At the robot's tool end, a seal has to close the gap between the last reducer and the turning tool flange. Design the piece that holds this seal. Heights are from the front face of the reducer's fixed flange.

- Fixed flange: 152 mm across, 12 thick, with eight holes for M5 on a 137 circle. Threads in the housing lie behind it.
- Reducer's body: 116 mm across, up to height 15. Inside it the reducer's output turns, 104 mm across, up to height 20.
- Tool flange: a 100 mm journal from 20 to 37, then a disc of 148 mm whose back is at 37.
- Seal: 100 × 120 × 12, renewed from the front.
- To set the axis's zero, a gauge puts a 4 mm pin into the outside at height 27, midway between two screws.

The wrist is IP67, and coolant hits it directly. 200 a year.

The seal must run true to the journal, so the cap centres itself on the reducer's body. Its 116 mm bore fits over that body and is 21 mm deep. The 120 mm seat for the seal is on the same axis. All of this is turning work, from hollow 6061 bar.

The cap is 35 mm high, which leaves 2 mm to the tool flange's disc. Counted from the front, the seal's seat is 12 mm deep, so the seal ends flush. It rests on a 2 mm shoulder, open to 110 mm, that keeps it off the reducer. It can be pressed in and replaced from the front.

Outside, the cap is 152 mm, flush with the reducer's flange. Eight M5 screws pass through both and into the housing, so one set clamps everything. Liquid gasket between the cap and the reducer's flange, in an unbroken ring inside the screws, keeps the coolant out of that joint. Their heads lie in counterbores, 6 mm deep, and stay clear of the turning disc.

The gauge's hole is 4 mm across and 5 deep, between two screws. The cap is painted afterwards, with its bores, back face, counterbores and gauge hole masked.

The part in FreeCAD (millimetres):

```python
"""J6 cap. z runs toward the tool; z = 227 is height 0, the front face of the reducer's fixed flange."""

import math
import FreeCAD as App
import Part
from FreeCAD import Vector

UP = Vector(0, 0, 1)
AHEAD = Vector(1, 0, 0)

CLEARANCE = {3: 3.4, 4: 4.5, 5: 5.5, 6: 6.6, 8: 9, 10: 11, 12: 13.5, 16: 16.5, 20: 22}
COUNTERBORE = {4: 8, 5: 10, 6: 11, 8: 15, 10: 18, 12: 20}
LEAD = 0.5  # lead-in chamfer
POINT = 0.3  # length of a drill's point, in diameters


def around(z, pcd, count):
    angles = [math.radians(360 * (k + 0.5) / count) for k in range(count)]
    return [Vector(pcd / 2 * math.cos(a), pcd / 2 * math.sin(a), z) for a in angles]


def drilled(places, d, depth):
    return [Part.makeCylinder(d / 2, depth + 0.5, p + UP * 0.5, -UP) for p in places]


def cleared(places, size, depth):
    return drilled(places, CLEARANCE[size], depth)


def sunk(places, size, depth):
    return drilled(places, COUNTERBORE[size], depth)


def spun(place, points):
    """The solid of (radius, z) points about the z axis of a place."""
    outline = Part.makePolygon([Vector(r, 0, z) for r, z in points + points[:1]])
    solid = Part.Face(outline).revolve(Vector(0, 0, 0), UP, 360)
    return solid.transformed(place.toMatrix())


def zero_mark(place, depth=5):
    """One of two holes that stand in line across a joint at its zero, where a gauge with two pins drops into them."""
    d = 4
    full = depth + 1  # the drill that goes first runs deeper than the reamer's fit
    return spun(place, [(0, -full - POINT * d), (d / 2, -full), (d / 2, 0.5), (0, 0.5)])


# J6 reducer
FLANGE, BODY = 152, 116
FRONT, SEAT = 20, 32
CASE_PCD, CASE_COUNT, CASE_SIZE = 137, 8, 5

# J6 seal
SEAL_BORE, SEAL_OUTSIDE, SEAL_WIDTH = 100, 120, 12

J6_SEAT_X = 215
J6_X = J6_SEAT_X + SEAT
CAP_START, CAP_END, CAP_SINK = J6_X - FRONT, 262, 6

# half section: up the outside and down the inside, with a lead-in on every outer corner
r_flange, r_body = FLANGE / 2, BODY / 2
r_lip, r_seal = (SEAL_BORE + 10) / 2, SEAL_OUTSIDE / 2
lip_start, lip_end = J6_X + 1, CAP_END - SEAL_WIDTH
J6_CAP = [
    (r_flange - LEAD, CAP_START), (r_flange, CAP_START + LEAD),
    (r_flange, CAP_END - LEAD), (r_flange - LEAD, CAP_END),
    (r_seal + LEAD, CAP_END), (r_seal, CAP_END - LEAD),
    (r_seal, lip_end),
    (r_lip + LEAD, lip_end), (r_lip, lip_end - LEAD),
    (r_lip, lip_start + LEAD), (r_lip + LEAD, lip_start),
    (r_body, lip_start),
    (r_body, CAP_START + LEAD), (r_body + LEAD, CAP_START),
]

J6_CAP_SCREWS = around(CAP_END, CASE_PCD, CASE_COUNT)
J6_CAP_HOLES = cleared(J6_CAP_SCREWS, CASE_SIZE, CAP_END - CAP_START + 1)
J6_CAP_SINKS = sunk(J6_CAP_SCREWS, CASE_SIZE, CAP_SINK)
J6_MARK = zero_mark(App.Placement(Vector(FLANGE / 2, 0, CAP_END - 8), App.Rotation(UP, AHEAD)))  # the gauge's other pin goes into a hole in the tool flange's front

part = spun(App.Placement(), J6_CAP)
for hole in J6_CAP_SINKS + J6_CAP_HOLES + [J6_MARK]:
    part = part.cut(hole)

result = part.removeSplitter()
Part.show(result)
```
